This piece joins a hobby servo to the release lever of a toy catapult, 20,000 a year. The servo has a 25-tooth spline of 5.9 mm, 4 mm long and tapped M2.5, whose end lies 1.8 mm short of the lever's edge, with the servo's face 4 mm further back; the lever runs parallel to a radius of the spline but 11 mm beside it, and on its edge stand push-in studs, 3.69 mm over their corners and 2.9 mm long, at 6, 18 and 30 mm along from the axis. It swings through 45°, must pass on the servo's 0.28 N m at stall, and lets pupils pull the lever off by hand.

The lever stands 11 mm to one side, so the horn is an L: a short foot over the spline and a strip beside it. Both are 10.3 mm wide and 3 mm thick. The strip has five 3.6 mm holes at 6 mm pitch, three of which take the lever's studs with their full 2.9 mm length. At a hole, 280 N mm on 51 mm³ gives 5.5 MPa, so ABS is ample, and the studs grip well in it.

A hub of about 8 mm reaches back toward the servo and stops 0.5 mm short of its face, so that it doesn't rub. The toothed socket in it is slightly tight on the spline. Its floor, 1.8 mm thick, rests on the spline's end, and an M2.5 screw through a 2.7 mm hole clamps it there.

The mould parts at the flat back, and its core makes the holes and the socket.

CAD program (CadQuery, mm):

```python
"""Servo horn. A strip of five holes along +x, CRANK beside the axis; its back is at z = 0 and the spline's hub below."""

import math
import cadquery as cq

PITCH, THICK, EDGE = 6, 6, 4  # EDGE: from the last hole to the block's side
HOLE = 3.6
GRIP = 0.04
DRAFT = 0.6
FRAME_W = 10.3
FRAME_T = 3
PLAY = 0.1  # added to the hub's radius


def half(holes):
    """Half the length of a block with so many holes in a row."""
    return (holes - 1) * PITCH / 2 + EDGE


DECK_Y, DECK_Z = THICK + half(17), 30
DECK_TOP, DECK_END = DECK_Z + THICK / 2, DECK_Y + half(17)
TOWER_Y = DECK_END - half(5)
TOWER_Z = DECK_TOP + half(23)
CHASSIS_Z = DECK_TOP + half(5)
CHASSIS_FRONT = DECK_END + THICK / 2
CHASSIS_REAR = CHASSIS_FRONT + 10 * PITCH
SERVO_H = 33.1
SERVO_OFFSET = 10
SERVO_BOSS_H = 2.5
LUG_Z = 26.6
SPLINE_D = 5.9
SPLINE_ROOT = 5.4
SPLINE_TEETH = 25
SPLINE_L = 4
POST_L = 34
POST_Y = CHASSIS_REAR + THICK / 2
SERVO_X, SERVO_Y, SERVO_Z = PITCH, POST_Y + POST_L - LUG_Z, CHASSIS_Z - 8  # the middle of its base
TRIGGER_X = SERVO_X - SERVO_OFFSET
LEVER, LEAN, HORN_HUB_D, HORN_HOLES = 11 * PITCH, 4, 8, 5
CRANK = 11  # the horn's offset, from the servo's axis to the middle of the lever
CATCH_D = 2.4
PIVOT_Y, PIVOT_Z = TOWER_Y + 2 * PITCH, TOWER_Z - 4 * PITCH
CATCH_S = 21 * PITCH
CATCH_X = TRIGGER_X + CRANK * math.cos(math.radians(LEAN)) + LEVER * math.sin(math.radians(LEAN))
CATCH_REACH = (CATCH_X - THICK / 2) / math.cos(math.radians(LEAN))
CATCH_Z = SERVO_Z + LEVER * math.cos(math.radians(LEAN)) + (CATCH_REACH - CRANK) * math.sin(math.radians(LEAN))
COCKED = math.degrees(math.asin((CATCH_Z + (HOLE - CATCH_D) / 2 - PIVOT_Z) / CATCH_S))  # the angle of the catapult's cocked throwing arm, a hole in which bears on a pin in the lever
LEVER_Y = PIVOT_Y + CATCH_S * math.cos(math.radians(COCKED))
HORN_BACK = LEVER_Y - EDGE - SERVO_Y  # above the servo's base


def spline(grow=0):
    """The 25T servo spline."""
    grooves = (
        cq.Workplane("XY")
        .polarArray((SPLINE_D + grow) / 2, 180 / SPLINE_TEETH, 360, SPLINE_TEETH)
        .polygon(4, SPLINE_D - SPLINE_ROOT)
        .extrude(-SPLINE_L)
    )
    return cq.Workplane("XY").polygon(SPLINE_TEETH, SPLINE_D + grow).extrude(-SPLINE_L).cut(grooves)


w, end, spline_top = FRAME_W / 2, HORN_HOLES * PITCH + EDGE + 1, SERVO_H + SERVO_BOSS_H + SPLINE_L - HORN_BACK
outline = (
    cq.Sketch()
    .polygon([(-w, -w), (w, -w), (w, CRANK - w), (end, CRANK - w), (end, CRANK + w), (-w, CRANK + w), (-w, -w)])
    .vertices()
    .fillet(2)
)
hub = cq.Workplane("XY").circle(HORN_HUB_D / 2 + PLAY).extrude(spline_top - SPLINE_L + 0.5, taper=DRAFT)

result = (
    cq.Workplane("XY")
    .placeSketch(outline)
    .extrude(-FRAME_T, taper=DRAFT)
    .union(hub)
    .pushPoints([(k * PITCH, CRANK) for k in range(1, HORN_HOLES + 1)])
    .hole(HOLE)
    .cut(spline(-GRIP).translate((0, 0, spline_top)))
    .pushPoints([(0, 0)])
    .hole(2.7)
)
```
